Pilots open an aircraft's hatch with one finger on this tab, which stands on the crown and must be easy to see against black foam. It sits on a latch bolt's tenon, 2 mm wide, 6 long and 3.8 high, that rises from a 3 × 8 mm stem; the tab's foot lies level with the tenon's base, about half a millimetre above the crown. The finger pushes it 5 mm forward against a spring, with 3.4 N at first and 6.4 N at the end. Air flows over it from the front at 12 m/s. It is fixed to the tenon once the bolt is in place, and 3,000 are made a year.

Red ABS makes the tab visible without paint and glues to the bolt. It is moulded, parted at its foot, and narrows upward all round so that it leaves the cavity freely.

The push comes from behind, so the rear edge is steep and 11 mm high, enough for a fingertip. The front slopes down from an 8 mm long top to a 21 mm long foot, which keeps the tab low toward the wind. It is 4.4 mm wide at the foot and 2.8 at the top, with round ends.

A pocket of 2.1 × 6.1 mm, 4 mm deep, takes the tenon with room for glue. It leaves about 1 mm of wall each side. The long foot covers the stem and much of the slot in which it slides.

The part in FreeCAD (millimetres):

```python
"""Latch tab."""

import math

import FreeCAD as App
import Part
from FreeCAD import Vector

DRAFT = 1
GLUE = 0.1  # added to the pocket's width and length, as room for glue round the tenon
TAB_LENGTH = 21
TAB_WIDTH = 4.4
TAB_HEIGHT = 11
TENON = (2, 6, 4)


def slot(length, width, y, z):
    """Slot outline along Y, centred on (0, y, z)."""
    r = width / 2
    low = y - length / 2 + r
    high = y + length / 2 - r
    return Part.Wire([
        Part.LineSegment(Vector(r, low, z), Vector(r, high, z)).toShape(),
        Part.Arc(Vector(r, high, z), Vector(0, high + r, z), Vector(-r, high, z)).toShape(),
        Part.LineSegment(Vector(-r, high, z), Vector(-r, low, z)).toShape(),
        Part.Arc(Vector(-r, low, z), Vector(0, low - r, z), Vector(r, low, z)).toShape(),
    ])


def rectangle(width, length, z):
    """Rectangle outline centred on the Z axis."""
    x, y = width / 2, length / 2
    return Part.makePolygon([
        Vector(-x, -y, z), Vector(x, -y, z), Vector(x, y, z), Vector(-x, y, z), Vector(-x, -y, z),
    ])


sections = []
for z, length, width in ((0, TAB_LENGTH, TAB_WIDTH), (TAB_HEIGHT / 2, TAB_LENGTH - 4, TAB_WIDTH - 0.6), (TAB_HEIGHT, 8, TAB_WIDTH - 1.6)):
    sections.append(slot(length, width, (length - TAB_LENGTH) / 2 + z / 12, z))
tab = Part.makeLoft(sections, True, False)

# takes the bolt's tenon
inset = TENON[2] * math.tan(math.radians(DRAFT))
pocket = Part.makeLoft([
    rectangle(TENON[0] + GLUE, TENON[1] + GLUE, 0),
    rectangle(TENON[0] + GLUE - 2 * inset, TENON[1] + GLUE - 2 * inset, TENON[2]),
], True, True)

result = tab.cut(pocket)
Part.show(result)
```
